Design the piston for a double-acting 12 mm air cylinder at up to 10 bar. Datum: its front face, z0, with depth measured backwards.
- Rod: M4 spigot entering 5.5 mm on the axis. The piston is screwed on from behind at 1 N m. Its front face clamps a 5.85 mm hub and keeps a loose ring magnet, 11 mm across, in place.
- Seals: two standard urethane U-cups, 8 x 12 x 2.8 mm, one for each direction of pressure.
- A separate ring ahead of the piston guides it with 0.08 mm of radial play in all, so the piston itself must not touch the bore.
- The rear face lands on a urethane ring 10.5 mm across.
- No air may leak along the thread.
- 2,400 a year.

The piston may shift by 0.08 mm, so it is 11.7 mm across, which leaves 0.15 mm all round when it is centred. It is turned from 6061-T6 bar.

Two grooves of 8 mm diameter and 3.2 mm width take the 2.8 mm cups heel to heel, one facing each way. The lands ahead of and between them are 1.2 mm. A cup at 10 bar pushes with 63 N, which is only 2 MPa of shear at a land's root.

A thread cut right through would open a path between the two chambers, so it is blind: tapped 7 mm and drilled 8.2 mm. The drill's point stops 1.8 mm short of the screwdriver slot, which is 1.5 mm wide and 1.2 mm deep across the rear face. With that the piston is 12.2 mm long. The 0.3 mm chamfers at both ends ease it into the bore.

CAD program (OpenSCAD, mm):

```openscad
// Piston. Its origin is the front face.

$fn = 96;
eps = 0.01;

M4_D = 4;
M4_DRILL = 3.3;
DRILL_POINT = 118;
MOUTH = 0.2;  // countersink at tapped holes
LEAD_IN = 0.3;
PISTON_D = 11.7;
PISTON_L = 12.2;
PISTON_LAND = 1.2;
CUP_GROOVE_D = 8;
CUP_GROOVE_W = 3.2;
CUP_GROOVES = [PISTON_LAND, 2 * PISTON_LAND + CUP_GROOVE_W];  // from the piston's front face
PISTON_TAPPED = 7;  // blind, so that no air passes along the thread
PISTON_DRILLED = 8.2;
SLOT_W = 1.5;  // for a screwdriver
SLOT_DEPTH = 1.2;

function point_length(d) = d / 2 / tan(DRILL_POINT / 2);

// A tapped hole down from the origin, with a countersunk mouth, that ends in the drill's point;
// drill_depth is that of the drill's full diameter.
module tapped(d, drill, depth, drill_depth, mouth = MOUTH) {
    rotate_extrude()
        polygon([
            [0, -drill_depth - point_length(drill)],
            [drill / 2, -drill_depth],
            [drill / 2, -depth],
            [d / 2, -depth],
            [d / 2, -mouth],
            [d / 2 + mouth + eps, eps],
            [0, eps]
        ]);
}

module body() {
    r = PISTON_D / 2;
    rotate_extrude()
        difference() {
            polygon([
                [0, -PISTON_L],
                [r - LEAD_IN, -PISTON_L],
                [r, -PISTON_L + LEAD_IN],
                [r, -LEAD_IN],
                [r - LEAD_IN, 0],
                [0, 0]
            ]);
            for (z = CUP_GROOVES)
                translate([CUP_GROOVE_D / 2, -z - CUP_GROOVE_W])
                    square([PISTON_D, CUP_GROOVE_W]);
        }
}

difference() {
    body();
    tapped(M4_D, M4_DRILL, PISTON_TAPPED, PISTON_DRILLED);
    translate([-PISTON_D, -SLOT_W / 2, -PISTON_L - eps])
        cube([2 * PISTON_D, SLOT_W, SLOT_DEPTH + eps]);
}
```
